- What it is: the stopper for the filling hole of a robot vacuum's water tank, opened by hand before each mopping run. 100,000 a year.
- Hole: 14 mm round, through a wall 2.4 thick.
- Round the hole the wall is sunk by 2 mm. The sunk area has a radius of 11.2 at the hole and narrows to a radius of 7, centred 22 to one side. Nothing may stand above it, because the tank slides into a pocket just over its lid.
- A small pump draws water from the closed tank, and air has to get in at the same rate.
- It must seal against splashing while the robot drives, with clean water and household temperatures.
- Wet fingers must be able to pull it out.

Silicone stays soft, takes no harm from water and seals without a separate ring, so I compression mould the plug in one piece.

Its body is 14.7 mm across, 0.7 more than the hole, with a taper at the tip to start it. It is hollow from above, with a wall of about 2 mm, so it yields as it goes in and then presses outward. A flange 21 mm across and 1.6 mm thick stops it and stays 0.4 mm below the lid's top.

A flat tab, 8 mm wide, reaches 19 mm to the side, into the narrow end of the sunk area. About 10 mm stay free beyond it for a fingertip.

A hole of 0.8 mm through the plug's floor lets air in as the pump draws. Without it a vacuum would build up in the tank and stop the flow.

The model, in build123d:

```python
"""Tank plug. Its pinhole lets air in as the pump draws."""

from build123d import *

DRAFT = 1
ALONG = Plane(origin=(0, 0, 0), x_dir=(1, 0, 0), z_dir=(0, -1, 0))


def rect(x0, x1, y0, y1, r=0):
    with BuildSketch() as s:
        with Locations(((x0 + x1) / 2, (y0 + y1) / 2)):
            RectangleRounded(abs(x1 - x0), abs(y1 - y0), r) if r else Rectangle(abs(x1 - x0), abs(y1 - y0))
    return s.sketch


def rounded(sketch, *corners):
    """The sketch with its corners at (x, y) rounded to r."""
    face = sketch.face()
    for x, y, r in corners:
        face = face.fillet_2d(r, [face.vertices().sort_by_distance((x, y, 0))[0]])
    return Sketch([face])


def outline(*points):
    """A polygon; a third number rounds that corner."""
    if sum(a[0] * b[1] - a[1] * b[0] for a, b in zip(points, points[1:] + points[:1])) < 0:
        points = points[::-1]
    with BuildSketch() as s:
        Polygon(*[p[:2] for p in points], align=None)
    return rounded(s.sketch, *[p for p in points if len(p) > 2])


def drafted(sketch, start, end, draft=DRAFT, on=Plane.XY, mode=Mode.ADD):
    """Extrudes the sketch from one level to another; it narrows by the draft on the way."""
    way = on.z_dir * (1 if end > start else -1)
    faces = [f if f.normal_at().dot(way) > 0 else -f for f in (on.offset(start) * sketch).faces()]
    return extrude(faces, abs(end - start), dir=way, taper=draft, mode=mode)


def straight(sketch, start, end, on=Plane.XY, mode=Mode.ADD):
    return drafted(sketch, start, end, 0, on, mode)


def turned(*points, at=(0, 0), on=Plane.XY, mode=Mode.ADD):
    """Revolves a profile of (radius, level) about the plane's normal."""
    frame = Plane(on.from_local_coords((*at, 0)), on.x_dir, on.z_dir)
    return revolve(frame * (ALONG * outline(*points)), Axis(frame.origin, frame.z_dir), mode=mode)


with BuildPart() as p:
    turned((0.4, -4.4), (6.5, -4.4), (7.35, -3.4), (7.35, 0), (10.5, 0), (10.5, 1.6), (5.3, 1.6), (5.1, -2.6), (0.4, -2.6))
    straight(rect(-19, -8, -4, 4, 2), 0.7, 1.6)  # pull tab

result = p.part
```
